Please hold a two-cell lithium pack, 18.6 x 37 x 67 mm and 100 g, upright against a metal frame, clear of a turning clutch below. The material must not carry a flame.

Depth is from the frame's back face, height from the floor, width from the middle.

- Frame: ledges at heights 26.6 (top face) and 97.1 (underside), from 17.6 to 20.5 out on each side and 12.9 deep. Ribs stand 19.2 out. Round bosses reach further in: to 18.4 out at height 62, 4.0 deep, and to 18.7 out at height 46, as deep as the metal plate. A deck at 20.5 reaches to depth 15.4, or 20.4 near the middle.
- Below: a gear wheel, top at 25.5, reaches to depth 8.9. A clutch plate, top at 26.0, reaches to depth 2.4. The frame is open between the ribs up to height 38, and the clutch's nut turns there, at heights 27.2 to 30.2 and 0.6 short of the plane of the back face.
- Open side: a metal plate at depth 20.7, with foam on it, presses the pack in.
- Above the pack: two foam pads, 12 x 8 x 1.5, squeezed by 0.5.

The pack's weight, 1 N, may pull any way. The pack goes in from the open side. 30,000 a year.

Flame-retardant PC-ABS, moulded, insulates the cells from the frame and needs no screws: the tray is caught between the frame's ledges, and the plate closes its open side.

A back wall of 1 mm stands against the frame, notched at its top. It is 18.5 out on each side, as wide as the saddles that stand on it. At that width it would run 0.13 into the frame's bosses at height 62, and the tray couldn't seat, so from height 42 to 66 the wall steps in to 18.0 a side. That leaves 0.37 to these bosses and 0.7 to those at height 46, more than the 0.2 that the tray can shift between the ribs. The floor is 1.2 thick and rests on the lower ledges, 0.5 or more above the clutch plate. It reaches past them, so under each cell a rib goes down to the deck, starting outside the gear wheel. Two saddles, shaped to the cells, keep the pack from shifting sideways.

At the top two ears leave 1.0 above the pack at the wall, but their draft makes that 1.1 over the middle of the pads. It squeezes the 1.5 pads by 0.4, which misses the 0.5 asked for by 0.1. The ears' undersides must come down by 0.1 before the mould is cut; the model still has them 1.0 above the pack at the wall.

The floor narrows by 3 degrees a side towards the open side. The mould's halves pass each other along these edges, and would scuff if they were parallel.

The model, in CadQuery:

```python
"""Battery tray. It keeps the cells off the frame and the pan clutch: a floor on the frame's ledges, with a foot on the deck under each cell; two saddles; and an ear for each end pad.

Depth runs towards -X from the frame's back face, which is at X = -11.6. Y is the width from the middle, and Z the height from the floor."""

import math
import cadquery as cq

ARM_X = -6
COVER_T = 1.5
MODULE = 0.4
WHEEL_TEETH = 100
WORM_D = 6
LEAD_ANGLE = math.degrees(math.asin(MODULE / WORM_D))
WHEEL_D = MODULE * WHEEL_TEETH / math.cos(math.radians(LEAD_ANGLE))
TAB_T = 1.6
FRAME_T = 2.5
FRAME_X = ARM_X - COVER_T - TAB_T
FRAME_BACK, CREST_X, DECK_DRAFT = FRAME_X - FRAME_T, FRAME_X - FRAME_T / 2, 0.6
DECK_Z = (16.5, 20.7)
BATTERY, BATTERY_Z, FOAM_T, END_PAD_Y = (18.6, 37, 67), 27.8, 1.5, 13
TRAY_T = 1
TRAY_SHELF_T = 1.2
TRAY_Y = 19
TRAY_TAPER = 3
NOTCH_Y, NOTCH_Z = 18, (42, 66)  # between these heights the back wall steps in, to pass the frame's bosses
BATTERY_X, TRAY_TIP = FRAME_BACK - TRAY_T - BATTERY[0] / 2, FRAME_BACK - BATTERY[0] - 0.5
TRAY_EDGE = [(x, TRAY_Y - (FRAME_BACK - x) * math.tan(math.radians(TRAY_TAPER))) for x in (FRAME_BACK, TRAY_TIP)]  # the mould's halves pass each other along the floor's edges
TRAY_Z = (BATTERY_Z - TRAY_SHELF_T, BATTERY_Z + BATTERY[2] + FOAM_T - 0.5 + TRAY_SHELF_T)  # the end pads are squeezed by 0.5 at the wall, and by less further out, for the ears have draft


def tan(degrees):
    return math.tan(math.radians(degrees))


def both_sides(half):
    """A whole outline from its right half."""
    return half + [(-x, y) for x, y in reversed(half)]


(t, w, h), (low, high) = BATTERY, TRAY_Z
fall, deck = (FRAME_BACK - TRAY_TIP) * tan(DECK_DRAFT), DECK_Z[1] - (CREST_X - TRAY_TIP) * tan(DECK_DRAFT)

saddles = (
    cq.Workplane("ZY", origin=(FRAME_BACK - TRAY_T, 0, 0))
    .pushPoints([(z + TRAY_T / 2, 0) for z in (BATTERY_Z + 8, BATTERY_Z + h - 10)])
    .rect(TRAY_T, w)
    .extrude(6, taper=0.6)
)
cells = cq.Workplane("XY", origin=(BATTERY_X, 0, low)).slot2D(w + 0.1, t + 0.1, 90).extrude(high - low)
saddles = saddles.cut(cells)

(back_x, back_y), (tip_x, tip_y) = TRAY_EDGE
floor = (
    cq.Workplane("YZ", origin=(back_x, 0, (low + BATTERY_Z) / 2))
    .rect(2 * back_y, TRAY_SHELF_T)
    .workplane(offset=tip_x - back_x)
    .center(0, -fall)
    .rect(2 * tip_y, TRAY_SHELF_T)
    .loft(ruled=True)
)

wall = (
    cq.Workplane("YZ", origin=(FRAME_BACK, 0, 0))
    .polyline(both_sides([
        (w / 2, low + 0.2),
        (w / 2, NOTCH_Z[0]),
        (NOTCH_Y, NOTCH_Z[0]),
        (NOTCH_Y, NOTCH_Z[1]),
        (w / 2, NOTCH_Z[1]),
        (w / 2, high),
        (END_PAD_Y - 5, high),
        (END_PAD_Y - 8, BATTERY_Z + h),
    ]))
    .close()
    .extrude(-TRAY_T)
)

feet = (
    cq.Workplane("YZ", origin=(TRAY_TIP, 0, (deck + low + 0.3) / 2))
    .pushPoints([(8, 0), (-8, 0)])
    .rect(1.2, low + 0.3 - deck)
    .extrude(-WHEEL_D / 2 - TRAY_TIP, taper=DECK_DRAFT)
)

ear_y = (END_PAD_Y - 5 + TRAY_Y) / 2
ears = (
    cq.Workplane("ZY", origin=(FRAME_BACK, 0, high - TRAY_SHELF_T / 2))
    .pushPoints([(0, ear_y), (0, -ear_y)])
    .rect(TRAY_SHELF_T, TRAY_Y - (END_PAD_Y - 5))
    .extrude(t - 1, taper=0.6)
)

result = floor.union(wall).union(feet).union(ears).union(saddles)
```
